People push and steer a 134 kg wheeled robot by this handle at its rear, with up to 300 N in all on its top. It stands on a steel deck 492 mm wide and 4 mm thick, behind an equipment case that is 476 mm wide and 280 mm high and whose rear wall is 64 mm in front of the deck's rear edge. Hands must close round the handle above the case, the charging socket in the case's rear wall must stay within reach, and 30 handles are needed a year.

A single hoop of tube leaves the case's rear wall open for the charging plug and needs only two welds. I bend it from 18 × 2 mm tube in S235, which welds straight to the deck.

The legs stand 462 mm apart, so each keeps 6 mm of deck beside it for the weld. The top runs 336 mm above the deck. Its underside is then 47 mm above the case, enough for fingers.

Each leg takes half the push at its foot: 150 N × 336 mm / 363 mm³ = 139 N/mm², against a yield of 235. The two corners are bent to a 30 mm radius on the tube's centre line, so hands meet no joint or edge.

The part in build123d (millimetres):

```python
"""Handle rail."""

from build123d import *

HANDLE_D = 18
HANDLE_WALL = 2
HANDLE_X = 231
HANDLE_H = 336
HANDLE_R = 30

with BuildPart() as part:
    with BuildLine(Plane.XZ) as path:
        FilletPolyline((-HANDLE_X, 0), (-HANDLE_X, HANDLE_H), (HANDLE_X, HANDLE_H), (HANDLE_X, 0), radius=HANDLE_R)
    with BuildSketch():
        with Locations((-HANDLE_X, 0)):
            Circle(HANDLE_D / 2)
            Circle(HANDLE_D / 2 - HANDLE_WALL, mode=Mode.SUBTRACT)
    sweep(path=path.line)

result = part.part
```
